The three phases of a servo motor meet in this conductor. It joins three 2.5 mm wires that stand 2.0 mm out of an insulating ring, 57.0 mm from the axis and 30° apart, each with 32.8 A continuously and 84 A for 3 s. The ring's inner edge is at a radius of 53.5 mm, and on the outer side another live bar passes 5.0 mm from the centre of one end wire; the joints are soldered and potted, in 20,000 motors a year.

The three wires lie on one circle, so the link is a plain arc of 60° with an eye at each end and one in the middle. It is stamped from copper strip in one flat piece and tinned.

The phase currents cancel at the middle wire, so neither half of the arc carries more than one phase. A section of 4.5 x 1.5 mm gives 32.8 / 6.75 = 4.9 A/mm².

The eyes are 6.4 mm across with 2.7 mm holes. They end at a radius of 53.8, just inside the ring's edge, and leave 1.8 mm to the live bar outside. The wires stand 0.5 mm above the copper for the solder.

The model, in build123d:

```python
"""Star link."""

import math
from build123d import *

SLOTS = 12
TOOTH_W = 15
TOOTH_TO = 73.7
PAPER = 0.25
WIRE_ROOM = 2.6
ROWS, ROW_PITCH, LAYER_PITCH = 13, 1.32, 2.24  # the wire moves on by a row at each end of the tooth, and lies in the grooves of the layer below
WINDING = (range(0, 13), range(12, 1, -1), range(2, 13), range(12, 7, -1))  # each layer's rows, left and right of the tooth in turn: 40 passes, 20 turns
JOG = 5.2
LINK_T = 1.5
LINK_W = 4.5
LEAD_EYE = (6.4, 2.7)
FEED_PITCH = 7
FEED_Y = 67.5


def polar(radius, degrees):
    return radius * math.cos(math.radians(degrees)), radius * math.sin(math.radians(degrees))


PASSES = [(layer, (-1) ** (row + layer + 1) * (TOOTH_W / 2 + PAPER + WIRE_ROOM / 2 + layer * LAYER_PITCH), TOOTH_TO - PAPER - WIRE_ROOM / 2 - (ROWS - 1 - row) * ROW_PITCH)
          for layer, rows in enumerate(WINDING) for row in rows]
COIL_START, LAST_PASS = PASSES[0][1:], PASSES[-1][1:]
COIL_END = tuple(v * (1 + JOG / math.hypot(*LAST_PASS)) for v in LAST_PASS)
TOOTH_PITCH = 360 / SLOTS
FEEDS = [(k * FEED_PITCH, FEED_Y) for k in (-1, 0, 1)]  # U, V, W: this sequence turns the shaft anticlockwise, seen from its tip
START_R, END_R, FEED_R = (math.hypot(*p) for p in (COIL_START, COIL_END, FEEDS[0]))


def link(way, eyes):
    """A flat copper bar along a line or through the three points of an arc, with its eyes (place, sizes)."""
    with BuildPart() as bar:
        with BuildSketch() as flat:
            SlotArc(Edge.make_three_point_arc(*way) if len(way) == 3 else Edge.make_line(*way), LINK_W)
            for place, (outside, _) in eyes:
                with Locations(place):
                    Circle(outside / 2)
            for place, (_, hole) in eyes:
                with Locations(place):
                    Circle(hole / 2, mode=Mode.SUBTRACT)
        extrude(amount=LINK_T)
    return bar.part


def spiral(inner, outer, span):
    return [polar(inner, -span / 2), ((inner + outer) / 2, 0), polar(outer, span / 2)]


way = spiral(START_R, START_R, 2 * TOOTH_PITCH)

result = link(way, [(place, LEAD_EYE) for place in way])
```
